- 1,600 pieces a year, one for each large joint of a robot arm.
- The piece keeps a cable harness from chafing on the bore of an aluminium torque sensor.
- Datum: the end face of the cable tube, which is flush with the sensor's near face. The tube is 20 mm outside and 18 mm inside.
- From the datum, the sensor has a 22.2 mm counterbore 1.1 mm deep, then a 20 mm bore that ends at 14.5 mm.
- Tube and sensor turn together. The harness leaves the sensor's far end and winds up by as much as 360° either way, rubbing as it moves.
- The sensor measures small strains, so nothing may press its bore outward.
- Indoor use; the place can't be reached once the joint is closed.

Cables rub here for the joint's whole life, so the surface should be smooth and slippery. Acetal is both, and turns cleanly from bar without a mould.

The liner is a sleeve 14.5 mm long, as long as the sensor's bore, with the same 18 mm bore as the tube. No step stands in the harness's way. Outside it measures 19.9 mm, which leaves 0.05 mm a side, so it doesn't press on the sensor.

A loose sleeve would creep out with the cables. A flange 22 mm across and 1 mm thick therefore sits in the 1.1 mm counterbore, and the end of the cable tube shuts it in. It needs neither glue nor a press fit. The edges are broken by 0.3 mm, also at the mouth where the harness bends away.

The part in CadQuery (millimetres):

```python
"""Bore liner 25. The brief's datum, the end face of the cable tube, lies at z = 46.3; z points to the sensor's far end."""

import cadquery as cq

RECESS = 1.5
TUBE_WALL = 1
FACE_RELIEF = 1
LINER_FLANGE = 1
EDGE = 0.3

cup = 31.8  # to the flexspline's output face
tube_d = 20
roller_t = 13  # width of the crossed roller bearing
clamp_t = 5
sensor_t = 8

roller_z = cup + 3
roller_top = roller_z + roller_t
sensor_z = roller_top + clamp_t + 1
output = sensor_z + sensor_t
hub_top = roller_top - RECESS


def make_bore_liner():
    """It keeps the harness off the sensor's edge; its flange is shut in against the cable tube."""
    top = output - FACE_RELIEF
    shoulder = hub_top + LINER_FLANGE
    bore_r = tube_d / 2 - TUBE_WALL
    return (
        cq.Workplane("XY", origin=(0, 0, hub_top))
        .circle(tube_d / 2 + 1)
        .circle(bore_r)
        .extrude(LINER_FLANGE)
        .faces(">Z")
        .workplane(origin=(0, 0, shoulder))
        .circle((tube_d - 0.1) / 2)
        .circle(bore_r)
        .extrude(top - shoulder)
        # each outer corner gets its lead-in, the one between flange and tube stays sharp
        .edges("%CIRCLE")
        .filter(lambda e: e.radius() > tube_d / 2 or abs(e.Center().z - shoulder) > 0.01)
        .chamfer(EDGE)
    )


result = make_bore_liner()
```
